- Ends a tubular drive shaft in a robot's forearm and plugs blind into the reducer's splined sleeve.
- Datum: the rear face of a 70 x 110 x 8 mm shaft seal in the forearm. Distances run forward, and the seal's lip runs on this part.
- The tube's ground end, 60.04 mm across, reaches from −34 to −2 mm and has a 5 x 5 x 20 mm key.
- The sleeve begins at 35 mm and is 80 mm long. Its spline is involute, module 1, 66 teeth, 20° pressure angle, in a 66 mm bore with a coned mouth.
- An inner shaft passes through with a 48 mm land, which lies at 55 to 100 mm. A 48 x 58 x 4 mm seal between the two belongs in this part.
- Torque: 69 N m at peak, 1,340 rpm.
- Grease in front of the seals, none behind.
- 1,000 a year.

Nobody can see the spline while this part goes in, and it must pass through a seal on the way. So the teeth come first and are smaller than the seal: 68 mm over their tips against a 70 mm land. A free lip is 1 to 2 mm smaller than its shaft, so the tips may still brush it: their edges, sharp in the model, are tumbled round by about 0.2 mm before hardening, and the gaps are filled with grease before the part goes in. The last 5 mm is coned down past the roots, which centres the end in the sleeve; a slow turn of the shaft then drops the teeth into its gaps. Behind the teeth a short cone leads up to the 70 mm land. It starts at 66 mm, at the rear end of the relief, and rises to 70 mm over 6 mm. A start at the tips' 68 mm would be 2 mm too large: its square edge would be as wide as the smallest free lip, and could catch it. At 66 mm the edge passes 1 mm inside that lip all round.

The teeth are 32 mm long. Torque puts only 69 / 0.033 = 2.1 kN on them in all. A 63.4 mm relief behind them lets the hob run out.

At the rear a 60 mm socket, 33 mm deep with a keyway, is pressed on the tube. The bore is 51 mm, so the inner shaft's 48 mm land passes. The nose is opened to 58 mm over 4 mm to hold the inner seal.

A seal lip wears soft steel, so I turn it from 16MnCr5, case-harden it, and grind socket and seal faces.

The model, in build123d:

```python
"""Roll spline end. Z runs forward along the shaft, and the datum, the rear face of the 70 mm seal, lies at z = 900."""

import math
from typing import NamedTuple
from build123d import *

FRONT = (1, 0, 0)
REAR = (-1, 0, 0)
LEFT = (0, 1, 0)
UP = (0, 0, 1)
PITCH = {3: 0.5, 4: 0.7, 5: 0.8, 6: 1, 8: 1.25, 10: 1.5, 12: 1.75, 16: 2, 20: 2.5}
LEAD_IN = 0.5
OIL_PITCH = 1


def sin(angle):
    return math.sin(math.radians(angle))


def cos(angle):
    return math.cos(math.radians(angle))


def tan(angle):
    return math.tan(math.radians(angle))


def polar(radius, angle, centre=(0, 0)):
    return centre[0] + radius * cos(angle), centre[1] + radius * sin(angle)


def facing(at, out, toward=None):
    """A place whose z points out of a face."""
    return Plane(at, toward or (LEFT if out in (FRONT, REAR) else FRONT), out).location


class Holes(NamedTuple):
    name: str
    spots: list  # mouths
    out: tuple
    d: float
    depth: float
    kind: str = "drill"  # or tap, ream, port
    sink: tuple = ()  # counterbore: diameter, depth
    pilot: float = 0  # depth of the tap drill, if it runs through

    @property
    def pitch(self):
        return OIL_PITCH if self.kind == "port" else PITCH[self.d]

    @property
    def drilled(self):
        """Diameter and depth of the tap drill."""
        return self.d - self.pitch, self.pilot or self.depth + 3 * self.pitch


class Seat(NamedTuple):
    name: str
    at: tuple
    out: tuple
    face: float  # diameter of the machined face
    steps: tuple = ()  # bores: diameter, depth
    cored: float = 0  # diameter of the hole as cast
    bored: float = 0  # the step that is bored to H7
    lead_in: float = LEAD_IN


class Turned(NamedTuple):
    start: float
    outside: list  # diameter (a pair for a cone), z at which it ends
    inside: list = ()
    grooves: list = ()  # diameter, from, to


class Gear(NamedTuple):
    module: float
    teeth: int
    backlash: float = 0.04  # off each tooth; a mesh has twice as much

    @property
    def pitch(self):
        return self.module * self.teeth

    @property
    def tip(self):
        return self.module * (self.teeth + 2)

    @property
    def relief(self):
        """Just under the roots, where the hob runs out."""
        return self.module * (self.teeth - 2.6)


class Key(NamedTuple):
    width: float
    height: float
    length: float
    in_shaft: float
    in_hub: float


FOREARM_LENGTH = 1225
KEY_5 = Key(5, 5, 20, 3, 2.3)
DRUM_SEAL = (70, 110, 8)
ROLL_NOSE_SEAL = (48, 58, 4)
ROLL_TUBE = (60.3, 5.5, 60, 0.04)
TWIST_BAR = (24, 0, 23.5, 0.028)
ROLL_X_OUT = 1035  # the roll carrier's face
DRUM_SEAL_X = 900
ROLL_SPLINE = Gear(1, 66, 0.08)
HOB_RUN_OUT = 11
BEND_HUB_END = 120
SOCKET_DEEP = 32


def spline_end(stock, spline, start, land, nose, long, run_out=HOB_RUN_OUT, pilot=0, bore=0, seal=None, spigot=0, lead=0):
    """Pressed on a long shaft, or by a spigot into it. Its coned nose centres the teeth in the hub, a cone leads its land (diameter, end) into the seal round it, right from the relief if lead gives its diameter there, and its nose holds the seal for the next shaft."""
    relief = nose - long - run_out
    outside = [(spigot + stock[3], start + SOCKET_DEEP)] * bool(spigot) + [land, ((land[0], lead or pilot or spline.tip), relief if lead else land[1] + 4)] + [(pilot, relief)] * bool(pilot)
    inside = [] if spigot else [(stock[2], start + SOCKET_DEEP + 1), (bore, nose - seal[2]), (seal[1], nose)]
    return Turned(start, [*outside, (spline.tip, nose - 5), ((spline.tip, spline.tip - 5), nose)], inside, [(spline.relief, relief, nose - long)])


ROLL_NOSE, BEND_NOSE = ROLL_X_OUT - 40, FOREARM_LENGTH - BEND_HUB_END + 27
ROLL_END = spline_end(ROLL_TUBE, ROLL_SPLINE, DRUM_SEAL_X - 34, (DRUM_SEAL[0], DRUM_SEAL_X + 14), ROLL_NOSE, 32, run_out=43, bore=51, seal=ROLL_NOSE_SEAL,
                      lead=DRUM_SEAL[0] - 4)  # a free lip is 1 to 2 smaller than its land
TWIST_SOCKET, CROSS_PIN = Seat("socket", (0, 0, BEND_NOSE - 20), UP, 0, ((16, SOCKET_DEEP + 2),)), (5, 24)
CROSS_HOLE = Holes("cross pin", [(TWIST_BAR[0] / 2, 0, TWIST_SOCKET.at[2] - 18)], FRONT, CROSS_PIN[0], TWIST_BAR[0], "ream")


def outline(points):
    """A polygon; a third number rounds that corner."""
    with BuildSketch() as sketch:
        with BuildLine():
            Polyline(*[p[:2] for p in points], close=True)
        make_face()
        for p in points:
            if len(p) > 2:
                fillet(sketch.vertices().sort_by_distance((*p[:2], 0))[0], p[2])
    return sketch.sketch


def slab(w, h, corner=0, at=(0, 0)):
    with BuildSketch() as sketch:
        with Locations(at):
            if corner == min(w, h) / 2:
                SlotOverall(w, h)
            elif corner:
                RectangleRounded(w, h, corner)
            else:
                Rectangle(w, h)
    return sketch.sketch


def spun(points, on=Location(), mode=Mode.ADD):
    """Revolves a half section (radius, z) about the z of a place."""
    revolve(on * Plane.XZ.location * outline(points), Axis(on), mode=mode)


def prism(sketch, z0, z1, on=Location(), mode=Mode.ADD, taper=0):
    extrude(on * Pos(0, 0, z0) * sketch, abs(z1 - z0), dir=Plane(on).z_dir * math.copysign(1, z1 - z0), taper=taper, mode=mode)


def drill(*patterns):
    for holes in patterns:
        steps = [holes.sink] * bool(holes.sink) + [(holes.d, holes.depth)] + ([holes.drilled] if holes.kind in ("tap", "port") else [])
        points, top = [(0, 0)], 0
        for d, depth in steps:
            points, top = [*points, (d / 2, top), (d / 2, -depth)], -depth
        cutter = revolve(Plane.XZ * outline([*points, (0, top)]), Axis.Z, mode=Mode.PRIVATE)
        with Locations(*[facing(at, holes.out) for at in holes.spots]):
            add(cutter, mode=Mode.SUBTRACT)


def contour(start, steps, way):
    """The (radius, z) corners of a row of diameters, with a lead-in on each exposed edge; way is 1 outside, -1 inside."""
    points, z = [], start
    radii = [[v / 2 for v in (d if isinstance(d, tuple) else (d, d))] for d, _ in steps]
    for k, ((r0, r1), (_, end)) in enumerate(zip(radii, steps)):
        room = r0 == r1 > 5 and end - z > 2 * LEAD_IN
        first = room and (k == 0 or way * (r0 - radii[k - 1][1]) > 1.5 * LEAD_IN)
        last = room and (k == len(steps) - 1 or way * (r1 - radii[k + 1][0]) > 1.5 * LEAD_IN)
        points += [(r0 - way * LEAD_IN, z), (r0, z + LEAD_IN)] if first else [(r0, z)]
        points += [(r1, end - LEAD_IN), (r1 - way * LEAD_IN, end)] if last else [(r1, end)]
        z = end
    return [p for k, p in enumerate(points) if k == 0 or p != points[k - 1]]


def bore_of(part):
    """The inner contour of a turned piece; a blind bore ends on the axis."""
    end = part.outside[-1][1]
    if not part.inside:
        return [(0, part.start), (0, end)]
    points, (d, floor) = contour(part.start, part.inside, -1), part.inside[-1]
    return points if floor == end else [*points[:-2], (d / 2, floor), (0, floor), (0, end)]


def turn(part):
    spun(contour(part.start, part.outside, 1) + bore_of(part)[::-1])
    for d, z0, z1 in part.grooves:
        spun([(d / 2, z0), (d, z0), (d, z1), (d / 2, z1)], mode=Mode.SUBTRACT)


def keyway(key, bore, z0, z1):
    prism(slab(bore / 2 + key.in_hub, key.width, at=((bore / 2 + key.in_hub) / 2, 0)), z0, z1, mode=Mode.SUBTRACT)


def half_gap(gear, radius):
    """Half the angle of an involute tooth gap."""
    pressure = math.acos(min(gear.pitch / 2 * cos(20) / radius, 1))
    return 90 / gear.teeth + math.degrees(gear.backlash / gear.pitch + math.tan(pressure) - pressure - tan(20)) + 20


def flank(gear):
    """One side of a tooth gap from root to tip: radius, degrees from the gap's middle."""
    pitch, module = gear.pitch / 2, gear.module
    root, form = pitch - 1.25 * module, max(pitch * cos(20), pitch - 0.85 * module)
    return [(root, math.degrees(0.2 * module / root)), (root + 0.14 * module, 0.8 * half_gap(gear, form)), *[(r, half_gap(gear, r)) for r in (form, pitch, pitch + 1.05 * module)]]


def tooth_gap(side):
    other = [(x, -y) for x, y in side]
    with BuildSketch() as gap:
        with BuildLine():
            for points in (side, other):
                ThreePointArc(*points[:3])
                ThreePointArc(*points[2:])
            Line(side[0], other[0])
            Polyline(side[-1], (side[-1][0] + side[-1][1], 0), other[-1])
        make_face()
    return gap.sketch


def cut_teeth(gear, z0, z1):
    gap = extrude(Pos(0, 0, z0) * tooth_gap([polar(r, a) for r, a in flank(gear)]), z1 - z0, dir=UP, mode=Mode.PRIVATE)
    with PolarLocations(0, gear.teeth):
        add(gap, mode=Mode.SUBTRACT)


blank = ROLL_END
spline = ROLL_SPLINE

with BuildPart() as end_:
    turn(blank)
    cut_teeth(spline, blank.grooves[0][2], blank.outside[-1][1])  # drawn sharp; the edges are tumbled round by about 0.2
    if blank.inside:
        keyway(KEY_5, blank.inside[0][0], blank.start, blank.start + SOCKET_DEEP - 2)
    else:
        drill(CROSS_HOLE)

result = end_.part
```
